This part joins a forearm prosthesis to the wearer's limb, inside a rigid shell. X runs from the wrist collar's front face toward the elbow, Y across, Z up.

- Limb: ends at x = 153; condyles 67 mm wide near x = 242, narrower behind them. The arm, and up to 250 N of pull along it, must hang on the elbow. The elbow must pass in and out.
- Shell's inside: y ±37.5, z −40 to 36.5 at x = 185; y ±38.5, z ±43.5 at x = 242.
- Four shell ribs form a seat 56.2 mm in diameter, centred on z = −1.5, from x = 153 to 159.
- One M5 screw with a flat hexagon nut, 12 mm across flats, on each side at x = 230, z = −13. Shell holes are 7.3 mm.
- Two electrodes, 27 × 18 × 9.5 mm, at x = 184, z = −2, one each side, in gaskets 32 × 23 × 4 mm.
- Worn on skin all day; shaped to each wearer after manufacture. 400 a year.

The elbow has to pass a neck narrower than itself, so the part must flex. I mould it in TPU with a 2.8 mm wall. It can be stripped off its mandrel despite the undercut, and warmed later to suit the wearer.

The wings close in by up to 6 mm a side near x = 260, which leaves about 59 mm inside. The 67 mm condyles push each wing out by 4 mm, and the shell leaves 6.5 mm there.

That room also lets the elbow out again, so the wings alone do not hold the 250 N. A wing 35 mm wide and 2.8 mm thick, bending over the 18 mm from x = 242 to 260, opens by 4 mm under about 13 N if the TPU has a modulus of 100 MPa. On a slope of some 20°, with friction, the pair holds roughly 30 N; the wings' curvature may double or treble that, no more. So a removable pad has to back each wing. The pads are pieces of their own, since they come out whenever the elbow passes, and I ask the shell's designer for them: of the same TPU, from z = −2 to 33, 2.5 mm thick at x = 251, 6 mm at x = 260 and 5.5 mm at the rim, each with a 10 mm button that stands out by 2.5 mm. The wearer pushes each pad in between wing and shell once the elbow is through; the wing yields until the pad's 10 mm button drops into a hole in the shell, so that it cannot creep out. The pad's end stands some 4 mm out of the rim: pressed inward together with the button, it comes free and is drawn out. Its edges are buffed round when it is fitted to the wearer.

Each wing can then open by only 0.5 mm, plus what the shell gives, and the neck stays near 60 mm. Without friction, 250 N on slopes of 20° press each wing outward with 125 / tan 20° = 340 N. That squeezes the pad by less than 0.1 mm. The button takes at most 125 N on 20 mm², about 6 MPa. I also ask the shell's designer for a 10.5 mm hole on each side, square to the surface at x = 257, z = 18, and for wings that stand the 340 N. Shell and pads still have to be tested with the 250 N before anyone wears them.

A skirt on the closed end makes a 56 mm spigot, 0.1 mm clear of the ribs all round. With the two screws far behind it, the socket cannot rock.

Each electrode gets a raised ring with a pocket of 31.7 × 22.7 mm, which squeezes the gasket. A ledge stops the gasket; it is thinnest at the end toward the elbow, about 0.8 mm. A 28 × 19 mm window lets the contacts through. Hexagonal recesses keep the nuts from turning. The rim is rounded to 1 mm because it lies on skin.

CAD program (FreeCAD, mm):

```python
"""Inner socket."""

import FreeCAD as App
import Part
from FreeCAD import Vector
from math import cos, hypot, pi, radians, sin, sqrt

FOREARM = [
    (19, -24.5, 24.5, -24.5, 24.5, 2, 2), (32, -26.5, 26.5, -25.5, 27.5, 2, 2), (62, -29, 29, -28.5, 30.5, 2, 2),
    (84, -31.5, 31.5, -31.5, 32.5, 2, 2), (104, -34.5, 34.5, -35.5, 35.5, 2, 2), (124, -37, 37, -38.5, 37.5, 2, 2),
    (145, -38.5, 38.5, -41, 38.5, 2, 2), (185, -40, 40, -42.5, 39, 2.1, 2.1), (214, -40.5, 40.5, -44, 39.5, 2.3, 2.2),
    (242, -41, 41, -46, 46, 2.6, 2.3), (278, -42, 42, -51, 62, 2.6, 2.3)]
RIM = [(232.5, -52), (238, -38), (243.5, -25), (250, -12), (258.5, 2), (267.5, 17), (266, 31), (250, 37.5), (228, 38.5), (216, 39.5), (208, 46)]  # wing ends
SHELL_WALL, SOCKET_WALL, SOCKET_GAP = 2.5, 2.8, 0.5
SOCKET_END = [(170, -27, 27, -33, 30, 2, 2), (198, -30, 30, -38, 34, 2.1, 2.1)]  # the limb's end
SOCKET_DOME = 20
SOCKET_NESTS = [(226, 0), (242, 0), (251, 2.5), (260, 6), (268, 5.5), (279, 3)]  # x, and how far each wing closes in behind the elbow's condyles
SPIGOT = (56, -1.5)
SPIGOT_X = (153, 159)
SOCKET_SCREW = (230, -13)  # x, z
SOCKET_SCREW_L, SOCKET_LAND, NUT_FLANGE, NUT_HOLE = 6, 3.05, 1, 7.3  # screw and nut end short of the skin
ELECTRODE, ELECTRODE_AT, GASKET_RIM, GASKET_T = (27, 18, 9.5), (184, -2), 2.5, 4
X, Z = Vector(1, 0, 0), Vector(0, 0, 1)
SIDES = (-1, 1)


def spline(points, start, end):
    """A cubic spline through points at unit steps, with exact end derivatives."""
    last = len(points) - 1
    weights, terms = [0], [start]
    for k in range(1, last):
        weights.append(1 / (4 - weights[-1]))
        terms.append(((points[k + 1] - points[k - 1]) * 3 - terms[-1]) * weights[-1])
    slopes = [end]
    for w, term in zip(weights[::-1], terms[::-1]):
        slopes.append(term - slopes[-1] * w)
    slopes = slopes[::-1]
    poles = [points[0], points[0] + start * (1 / 3)]
    for k in range(1, last):
        poles.append(points[k] * 2 - points[k + 1] + (slopes[k] * 2 + slopes[k + 1]) * (1 / 3))
    poles += [points[-1] - end * (1 / 3), points[-1]]
    curve = Part.BSplineCurve()
    curve.buildFromPolesMultsKnots(poles, [4] + [1] * (last - 1) + [4], [float(k) for k in range(last + 1)], False, 3)
    return curve.toShape()


def section(x, y0, y1, z0, z1, above, below):
    halves = []
    for way, power in ((1, above), (-1, below)):
        points = []
        for k in range(13):
            c, s = cos(k * pi / 12), sin(k * pi / 12)
            r = way * (abs(c) ** power + abs(s) ** power) ** (-1 / power)
            points.append(Vector(x, (y0 + y1 + (y1 - y0) * r * c) / 2, (z0 + z1 + (z1 - z0) * r * s) / 2))
        rise = Z * (way * (z1 - z0) * pi / 24)
        halves.append(spline(points, rise, rise * -1))
    return Part.Wire(halves)


def round_end(row, depth):
    """Rows that close a skin over depth beyond row with a dome."""
    x, y0, y1, z0, z1, *full = row
    edge = (y1 - y0) / 2
    rises = [cos(radians(a)) for a in (12, 24, 36, 48, 60, 72, 83)]
    return [(x + depth * sqrt(1 - f * f), y0 + edge * (1 - f), y1 - edge * (1 - f), z0 + (z1 - z0) * (1 - f) / 2, z1 - (z1 - z0) * (1 - f) / 2, *full) for f in rises]


def evenly(rows, count):
    """Rows at even steps, on curves through the given ones that never overshoot them."""
    steps = [hypot(b[0] - a[0], max(abs(v - u) for u, v in zip(a[1:5], b[1:5]))) for a, b in zip(rows, rows[1:])]
    rates = [[(v - u) / h for u, v in zip(a, b)] for a, b, h in zip(rows, rows[1:], steps)]
    slopes = [rates[0], *([2 * p * q / (p + q) if p * q > 0 else 0 for p, q in zip(a, b)] for a, b in zip(rates, rates[1:])), rates[-1]]
    out = []
    for i in range(count):
        s, k = i * sum(steps) / (count - 1), 0
        while k < len(steps) - 1 and s > steps[k]:
            s, k = s - steps[k], k + 1
        t, h = s / steps[k], steps[k]
        out.append([(1 + 2 * t) * (1 - t) ** 2 * a + t * (1 - t) ** 2 * h * p + t * t * (3 - 2 * t) * b + t * t * (t - 1) * h * q
                    for a, b, p, q in zip(rows[k], rows[k + 1], slopes[k], slopes[k + 1])])
    return out


def inset(rows, wall):
    """The rows of the room inside a wall."""
    out = []
    for k, row in enumerate(rows):
        a, b = rows[max(k - 1, 0)], rows[min(k + 1, len(rows) - 1)]
        out.append((row[0], *(row[i] - (-1) ** i * wall * hypot(1, (b[i] - a[i]) / (b[0] - a[0])) for i in range(1, 5)), *row[5:]))
    return out


def skin(rows, wall=0, dome=None, count=28):
    """A smooth solid along X; dome is the depth of a round start. With a wall: the room inside it."""
    rows = inset(rows, wall)
    front = round_end(rows[0], wall - dome)[::-1] if dome else []
    return Part.makeLoft([section(*row) for row in evenly(front + rows, count)], True, False, False, 8)


def socket_skin(wall=0):
    room = evenly(inset(FOREARM, SHELL_WALL + SOCKET_GAP), 300)
    rows = list(SOCKET_END)
    for station, wing in SOCKET_NESTS:
        x, y0, y1, *rest = min(room, key=lambda row: abs(row[0] - station))
        rows.append((x, y0 + wing, y1 - wing, *rest))
    return skin(rows, wall, SOCKET_DOME)


def on_skin(solid, x, z, way):
    """The tangent plane where a skin's near (-1) or far (1) side passes x, z."""
    chord = solid.common(Part.makeLine(Vector(x, -100, z), Vector(x, 100, z)))
    vertex = max(chord.Vertexes, key=lambda v: v.Point.y * way)
    face = min(solid.Faces, key=lambda f: f.distToShape(vertex)[0])
    normal = face.normalAt(*face.Surface.parameter(vertex.Point))
    normal = normal if normal.y * way > 0 else normal * -1
    x_dir = (X - normal * normal.x).normalize()
    return App.Placement(vertex.Point, App.Rotation(x_dir, normal.cross(x_dir), normal, "ZXY"))


def offset(plane, distance):
    return plane * App.Placement(Vector(0, 0, distance), App.Rotation())


def rounded_block(plane, length, width, radius, low, high):
    """A block with rounded corners, from low to high above the plane."""
    block = Part.makeBox(length, width, high - low, Vector(-length / 2, -width / 2, low))
    corners = [e for e in block.Edges if abs(e.Vertexes[0].Z - e.Vertexes[1].Z) > 1]
    block = block.makeFillet(radius, corners)
    return block.transformed(plane.toMatrix())


def rim_cut(piece):
    rim = Part.BSplineCurve()
    rim.interpolate([Vector(x, 0, z) for x, z in RIM])
    corners = [RIM[-1], (RIM[-1][0], 80), (300, 80), (300, RIM[0][1]), RIM[0]]
    outline = Part.makePolygon([Vector(x, 0, z) for x, z in corners])
    beyond = Part.Face(Part.Wire([rim.toShape()] + outline.Edges))
    return piece.cut([beyond.extrude(Vector(0, 60 * s, 0)) for s in SIDES])


def round_rim(piece, radius):
    """Rounds both edges of the rim, which lies on the wearer's skin."""
    edges = [e for face in piece.Faces if isinstance(face.Surface, Part.SurfaceOfExtrusion) for e in face.Edges]
    return piece.makeFillet(radius, [e for e in edges if sum(e.isSame(other) for other in edges) == 1])


# flexible; moulded for a limb with 67 mm condyles, then warmed and shaped on the wearer's cast
# a removable pad behind each wing, a piece of its own, keeps the elbow in
length, width = ELECTRODE[0] + 2 * GASKET_RIM, ELECTRODE[1] + 2 * GASKET_RIM
outside = socket_skin()
forearm_skin = skin(FOREARM, count=24)
socket_screw_planes = [offset(on_skin(forearm_skin, *SOCKET_SCREW, s), 0.2) for s in SIDES]
electrode_planes = [offset(on_skin(outside, *ELECTRODE_AT, s), -1.5) for s in SIDES]

socket = rim_cut(outside)

# rings for the electrodes' gaskets
socket = socket.fuse([rounded_block(plane, length + 3, width + 3, 6.5, -GASKET_T, GASKET_T) for plane in electrode_planes])

# the spigot is a skirt on the socket's dome
(x0, x1), r = SPIGOT_X, SPIGOT[0] / 2
profile = [(x0 - 1, r - 2.4), (x0 - 1, r - 1), (x0, r), (x1, r), (x1 + 6, r - 3.5), (x1 + 3, r - 3.5)]
skirt = Part.Face(Part.makePolygon([Vector(x, y, SPIGOT[1]) for x, y in profile + profile[:1]]))
socket = socket.fuse(skirt.revolve(Vector(0, 0, SPIGOT[1]), X, 360))

socket = socket.cut(socket_skin(SOCKET_WALL))
for plane in electrode_planes:
    socket = socket.cut(rounded_block(plane, length - 0.3, width - 0.3, 5, 0, GASKET_T))
    socket = socket.cut(rounded_block(plane, ELECTRODE[0] + 1, ELECTRODE[1] + 1, 3.5, -8, 0))

for plane in socket_screw_planes:
    land = offset(plane, -SOCKET_LAND).Base
    out = plane.Rotation.multVec(Z)
    socket = socket.fuse(Part.makeCylinder(13 / 2, 1.5, land, out * -1))
    socket = socket.cut(Part.makeCylinder(16 / 2, 2, land, out))
    socket = socket.cut(Part.makeCylinder(NUT_HOLE / 2, 6, land, out * -1))
    # keeps the flat nut from turning
    corner = 6.15 / cos(pi / 6)
    points = [Vector(corner * cos(k * pi / 3), corner * sin(k * pi / 3), 0) for k in range(6)]
    nut = Part.Face(Part.makePolygon(points + points[:1])).extrude(Vector(0, 0, -4))
    socket = socket.cut(nut.transformed(offset(plane, NUT_FLANGE - SOCKET_SCREW_L).toMatrix()))

socket = round_rim(socket.removeSplitter(), 1)

result = socket
Part.show(result)
```
